Eight loose steel blades grip a tap's shank. They need a body that holds them as one collet, lets a nut squeeze them inward, and spreads them again when the nut is undone.

Axial positions are from the collet's small end:

- Blades: 0.6 mm thick, 8.5 mm long, evenly spaced and radial.
- Inner edges, open: 3.25 mm from the axis. Outer edges: 4.33 mm from the axis at the small end, 6.76 mm at the large end.
- Each blade has a 1 mm hole, 4.7 mm from the axis and 6.3 mm up.
- All blades move inward by up to 1 mm.
- Only the blades' edges should bear on shank and nut.
- Cutting oil is always present.

Output: 1,500 a year.

Oil rules out natural rubber, so the body is NBR, moulded round the blades in one shot. The rubber runs through each blade's 1 mm hole and ties neighbouring sectors together, so the blades don't depend on the bond alone.

The body is a conical ring with a 7.2 mm bore. Both working edges of the blades stand 0.35 mm proud of it, so steel meets the shank and the nut first.

Closing by 1 mm squeezes the sectors hard. At the bore, the rubber's share of the circumference falls from 17.8 to 11.5 mm. Rubber keeps its volume, so it must bulge. I stop it 2 mm short of the small end, where the ring is thinnest, and 0.35 mm short of the large end. The same squeeze is what pushes the blades open again.

The model, in FreeCAD:

```python
"""Collet rubber. Moulded round the blades; it springs them open."""

import math
import FreeCAD as App
import Part
from FreeCAD import Vector

NUT_MOUTH = 7.2
CONE_FROM = 0.7
CONE_ANGLE = 16
CONE = math.tan(math.radians(CONE_ANGLE))
SHANK = 6.5
BLADES = 8
BLADE_T = 0.6
COLLET_L = 8.5
COLLET_AT = 3.3
BLADE_R = NUT_MOUTH / 2 + CONE * (COLLET_AT - CONE_FROM) - 0.02
BLADE_CORNER, TIE_D, TIE_AT, RUBBER_SUNK, RUBBER_FROM = 0.3, 1, (4.7, 6.3), 0.35, 2


def section(outside, inside):
    """Half section of a turned piece."""
    points = [Vector(d / 2, 0, z) for d, z in outside + inside[::-1]]
    return Part.Face(Part.makePolygon(points + points[:1]))


def blade_corners(shank):
    return [(shank / 2, 0), (BLADE_R, 0), (BLADE_R + CONE * COLLET_L, COLLET_L), (shank / 2, COLLET_L)]


def make_collet_blade(shank=SHANK):
    points = [Vector(x, -BLADE_T / 2, z) for x, z in blade_corners(shank)]
    flat = Part.Face(Part.makePolygon(points + points[:1]))
    blade = flat.extrude(Vector(0, BLADE_T, 0))
    corners = [e for e in blade.Edges if e.BoundBox.YLength > BLADE_T / 2]
    blade = blade.makeFillet(BLADE_CORNER, corners)
    x, z = TIE_AT
    tie = Part.makeCylinder(TIE_D / 2, BLADE_T, Vector(x, -BLADE_T / 2, z), Vector(0, 1, 0))
    return blade.cut(tie)  # the rubber runs through


ends = (RUBBER_FROM, COLLET_L - RUBBER_SUNK)
blade = make_collet_blade()
half = section([(2 * (BLADE_R + CONE * z - RUBBER_SUNK), z) for z in ends], [(SHANK + 2 * RUBBER_SUNK, z) for z in ends])
rubber = half.revolve(Vector(0, 0, 0), Vector(0, 0, 1), 360)
for i in range(BLADES):
    rubber = rubber.cut(blade.rotated(Vector(0, 0, 0), Vector(0, 0, 1), 360 * i / BLADES))

result = rubber
Part.show(result)
```
